One moving magnet part per contactor, 300,000 a year, opens the contacts when an 8,000-turn coil is put on 230 V, 50 Hz; it must bed without humming and let go when the current stops. It hangs on a 2 mm pin between two cheeks 8.2 mm apart on a plastic carrier, and measured from the pin's axis at rest the carrier's plate lies 2.75 mm behind, two fixed outer poles 5.15 mm ahead, at 10.4 to 16 mm on either side of the centre line, and a fixed middle pole, 12 mm high, 21.85 mm ahead. That middle pole stands inside the coil, whose bore is 12.4 x 8.2 mm and begins 5.55 mm ahead; the stroke is 2.4 mm against springs of up to 4.4 N, ending on the outer poles, and the springs beside the part leave it 35 mm of height.

The middle pole lies deep in the coil, so the armature is a T whose leg reaches in to meet it. The working gap then sits where the pull is greatest.

Alternating flux would drive eddy currents through solid steel, so it is a stack of fifteen 0.5 mm sheets, stamped and interlocked. The leg is 12 mm high. Its 12 x 7.5 = 90 mm² of steel carries 230 / (4.44 x 50 x 8,000 x 90e-6) = 1.4 T.

The yoke is 32 mm long and covers both outer poles. It is 5.5 mm deep, since each arm carries only half the flux. Both shoulders are ground from the end of the leg, 16.6 mm away. They touch the outer poles while the leg stays 0.1 mm short of the middle one, so remanence can't hold the armature.

The pin's hole is 2.2 mm wide. Its 0.1 mm of play all round lets the shoulders bed flat, which keeps down hum. It sits on the centre line, where the flux divides.

The part in FreeCAD (millimetres):

```python
"""Armature. A T of laminations, its back on X = 0."""

import FreeCAD as App
import Part
from FreeCAD import Vector

PLAY = 0.2  # of the pin in its hole, across the diameter
STROKE = 2.4
STACK = 7.8
LEG = 6
CORE_Y = 16
YOKE = 5.5
POLE_X = 46
ARMATURE_X = 21.5
ARMATURE_L = POLE_X - STROKE - ARMATURE_X
PIN_D = 2


def block(x0, x1, y0, y1, z0, z1):
    return Part.makeBox(x1 - x0, y1 - y0, z1 - z0, Vector(x0, y0, z0))


def post(x, y, d, z0, z1):
    return Part.makeCylinder(d / 2, z1 - z0, Vector(x, y, z0))


armature = block(0, YOKE, -CORE_Y, CORE_Y, -STACK / 2, STACK / 2)
armature = armature.fuse(block(YOKE, ARMATURE_L, -LEG, LEG, -STACK / 2, STACK / 2))
armature = armature.cut(post(YOKE / 2, 0, PIN_D + PLAY, -STACK, STACK))

result = armature.removeSplitter()
Part.show(result)
```
